In a robot's wrist gearboxes, 3,000 places a year, the outer end of an idler shaft must be shifted by ±0.1 mm toward or away from its mating wheel, from outside with the box closed and oil-tight, and then locked against up to 22 kN across the shaft. The cover offers a 64 mm bore, centred 0.2 mm off the shaft's middle position and square to the line between the gears, and round it a 91 mm recess at least 6.2 mm deep with four M5 threads on 77 mm; the shaft's taper roller bearing (52 mm outside, 16.25 mm wide) has its back about 11.5 mm below the recess floor, where shims of about 0.5 mm set its preload. A flat bar of 9.5 × 6.35 mm, centred on the bore with its wide side along the 0.2 mm offset, ends 7.5 mm behind the bearing and must turn with this piece, so that the shaft's other end shifts equally.

Turning an eccentric gives a fine shift with no slides. The bearing's seat is bored 0.2 mm off the bush's centre, so ±30° of turn moves the shaft by 0.2 × sin 30° = 0.1 mm each way.

The bush is turned from C45 and ground to 63.98 mm, so it turns by hand in its bore. Its 90 mm collar is 6 mm thick and has four curved slots for the M5 screws, each allowing 30° both ways. At 22 kN the eccentric tries to turn the bush with only 22,000 × 0.0002 = 4.4 N m, which the four screws hold by friction. Two 5 mm holes in the outer face take a pin spanner.

The bearing's seat is 51.96 mm for a press fit, its floor 12 mm below the collar, with the shim between collar and cover. Behind it a broached socket of 9.6 × 6.4 mm, 7 mm deep, takes the bar. It ends blind, so oil can't pass, and a 3 mm O-ring under the collar seals the outside.

CAD program (build123d, mm):

```python
"""Setting bush. The collar's underside, which lies on the shim, is z = 0; z runs into the gearbox, and the bearing's seat is offset toward +x."""

import functools
import math
from typing import NamedTuple
from build123d import *

X, Y, Z = Vector(1, 0, 0), Vector(0, 1, 0), Vector(0, 0, 1)
ORIGIN = Vector(0, 0, 0)
CUT = Mode.SUBTRACT
STOCK = 4
LEAD = 0.8  # lead-in chamfer
N7 = -0.04  # on the bore for a bearing's outer ring
CLEARANCE = {3: 3.4, 4: 4.5, 5: 5.5, 6: 6.6, 8: 9, 10: 11, 12: 13.5, 16: 17.5, 20: 22, 24: 28}
PITCH = {3: 0.5, 4: 0.7, 5: 0.8, 6: 1, 8: 1.25, 10: 1.5, 12: 1.75, 16: 2, 20: 2.5, 24: 3}
THROW = 0.2
BUSH_D, BUSH_PLAY, BUSH_FLOOR, BUSH_H = 64, 0.02, 5, 21
COLLAR_D, COLLAR_T, COLLAR_BACK, COLLAR_CIRCLE, COLLAR_SWING = 90, 6, 12, 77, 30  # setting bush: its collar, from there to its bearing, its screws, degrees each way
TIE_SOCKET = 7


def polar(r, angle, u=X, v=Y):
    return (u * math.cos(math.radians(angle)) + v * math.sin(math.radians(angle))) * r


def on(at=ORIGIN, way=Z, turn=0):
    """The plane through a point that faces a way."""
    across = Y if abs(way.X) > 0.9 else (X - way * way.X).normalized()
    return Plane(Vector(at), x_dir=across.rotate(Axis(ORIGIN, way), turn), z_dir=way)


def level(z):
    return Plane.XY.offset(z)


def ring(d, count, at=ORIGIN, way=Z, first=0):
    """Points on a pitch circle: so many evenly spaced, or at a list of angles."""
    angles = count if isinstance(count, list) else [first + 360 * k / count for k in range(count)]
    return [on(at, way).from_local_coords(polar(d / 2, a)) for a in angles]


def outline(corners, plane=Plane.XY, r=0):
    """A closed sketch through corners (u, v) or (u, v, radius); a single one is the centre of a circle."""
    if len(corners) == 1:
        with BuildSketch(plane) as disc:
            with Locations(tuple(corners[0][:2])):
                Circle(corners[0][2])
        return disc.sketch
    bends = []
    for before, corner, after in zip([corners[-1], *corners], corners, [*corners[1:], corners[0]]):
        p, radius = Vector(corner[:2]), corner[2] if len(corner) > 2 else r
        a, b = (Vector(before[:2]) - p).normalized(), (Vector(after[:2]) - p).normalized()
        half = math.radians(a.get_angle(b)) / 2
        back = radius / math.tan(half)
        bends.append((p + a * back, p + (a + b).normalized() * (radius / math.sin(half) - radius), p + b * back) if radius else (p,))
    return joined(bends, plane)


def joined(bends, plane):
    with BuildSketch(plane) as sketch:
        with BuildLine():
            for bend, following in zip(bends, [*bends[1:], bends[0]]):
                if len(bend) == 3:
                    ThreePointArc(*bend)
                if (following[0] - bend[-1]).length > 1e-6:
                    Line(bend[-1], following[0])
        make_face()
    return sketch.sketch


def turned(profile, at=ORIGIN, way=Z, mode=Mode.ADD):
    """Revolves a profile of (radius, height) or (radius, height, corner radius) about the line through a point."""
    across = on(at, way).x_dir
    return revolve(outline(profile, Plane(Vector(at), x_dir=across, z_dir=across.cross(way))), Axis(at, way), mode=mode)


def sleeve(bore, outside, z0, z1, lead=0.0):
    """The profile of a ring or pin, with its edges broken by lead."""
    a, b = bore / 2, outside / 2
    rim = [(b - lead, z0), (b, z0 + lead), (b, z1 - lead), (b - lead, z1)] if lead else [(b, z0), (b, z1)]
    return [*rim, *([(a + lead, z1), (a, z1 - lead), (a, z0 + lead), (a + lead, z0)] if lead and bore else [(a, z1), (a, z0)])]


class Seat(NamedTuple):
    """A machined round face between d and inner. With a wall it is the floor of a bore d; a negative wall is a spigot of the inner diameter."""
    name: str
    at: Vector
    way: Vector
    d: float
    inner: float
    wall: float = 0

    def cutters(self):
        r, high = self.d / 2, abs(self.wall)
        if self.wall > 0:
            profile = [(0, 0), (r, 0), (r, high - LEAD), (r + LEAD, high), (r + LEAD, high + 0.5), (0, high + 0.5)]
        elif self.wall < 0:
            profile = [(self.inner / 2, 0), (r, 0), (r, high + 1), (self.inner / 2 - LEAD - 1, high + 1), (self.inner / 2, high - LEAD)]
        else:
            profile = sleeve(self.inner, self.d, 0, STOCK + 1)
        return [on(self.at, self.way) * lathed(tuple(profile))]


class Holes(NamedTuple):
    """Holes from points against the way: "through", "blind", "tap", "ream", "spot" for a counterbore, or "duct", which ends in the drill's point."""
    kind: str
    points: list
    way: Vector
    d: float
    depth: float
    fine: float = 0

    @property
    def pitch(self):
        return self.fine or PITCH[self.d]

    @property
    def drilled(self):
        """Diameter and depth of the drill that goes first."""
        return {"tap": lambda: (round(self.d - self.pitch + 0.01, 1), self.depth + 2 * self.pitch), "ream": lambda: (self.d - 0.2, self.depth),
                "through": lambda: (self.d, self.depth + 0.5)}.get(self.kind, lambda: (self.d, self.depth))()

    def cutters(self):
        core, deep = self.drilled
        wall = [(self.d / 2, -self.depth), (core / 2, -self.depth), (core / 2, -deep)] if self.kind == "tap" else [(self.d / 2, -deep)]
        cutter = lathed(((0, 0.5), (self.d / 2, 0.5), *wall, (0, -deep - 0.3 * core * (self.kind == "duct"))))
        return [on(p, self.way) * cutter for p in self.points]


class Slots(NamedTuple):
    """Curved slots about z, through which screws pass; each reaches so many degrees to both sides."""
    points: list
    way: Vector
    d: float
    depth: float
    swing: float

    def cutters(self):
        with BuildPart() as slots:
            for p in self.points:
                with BuildSketch(level(p.Z)):
                    SlotArc(Edge.make_three_point_arc(*[Vector(p.X, p.Y).rotate(Axis.Z, k * self.swing) for k in (-1, 0, 1)]), self.d)
                extrude(amount=self.depth, dir=-self.way)
        return [slots.part]


@functools.cache
def lathed(profile):
    with BuildPart() as piece:
        turned(list(profile))
    return piece.part


def machine(features):
    """Cuts seats, lands and holes."""
    add([solid for feature in features for cutter in feature.cutters() for solid in cutter.solids()], mode=CUT)


SETTING_WEB = COLLAR_BACK - 1
SETTING_H = COLLAR_BACK + BUSH_H - BUSH_FLOOR
TIE_WAY = (9.6, 6.4)


def bush_mouth(floor, top):
    """A bush's profile from its outside to its axis, before the bearing's seat is bored."""
    return [*sleeve(0, BUSH_D - BUSH_PLAY, 0, top, LEAD)[2:4], (24, top), (24, floor + 0.5), (21, floor + 0.5), (21, floor - 1), (0, floor - 1)]


def bush_cuts(floor, socket):
    """The bearing's seat, the pilot for the tie's way, and a dot that marks the side of the throw."""
    web = Z * (floor - 1)
    return [Seat("Idler bearing seat", Vector(THROW, 0, floor), Z, 52 + N7, 30, BUSH_H - BUSH_FLOOR), Holes("blind", [web], Z, TIE_WAY[1] + 0.2, socket + 2), Holes("blind", [web + X * 12], Z, 3, 1)]


SETTING_BUSH = [(0, -COLLAR_T), *sleeve(0, COLLAR_D, -COLLAR_T, 0, 0.5)[:4], ((BUSH_D - BUSH_PLAY) / 2, 0), *bush_mouth(COLLAR_BACK, SETTING_H)]
SETTING_GROOVE = (BUSH_D - 4.8, 4.5, 8.5)
SETTING_CUTS = [*bush_cuts(COLLAR_BACK, TIE_SOCKET), Slots(ring(COLLAR_CIRCLE, 4, Z * -COLLAR_T, first=45), -Z, CLEARANCE[5], COLLAR_T, COLLAR_SWING), Holes("blind", ring(40, 2, Z * -COLLAR_T), -Z, 5, 5)]
profile = SETTING_BUSH
cuts = SETTING_CUTS
web = SETTING_WEB
socket = TIE_SOCKET
groove = SETTING_GROOVE

with BuildPart() as bush:
    turned(profile)
    if groove:
        turned(sleeve(groove[0], BUSH_D + 2, *groove[1:]), mode=CUT)
    machine(cuts)
    with BuildSketch(level(web)):
        Rectangle(*TIE_WAY)
    extrude(amount=-socket, mode=CUT)

result = bush.part
```
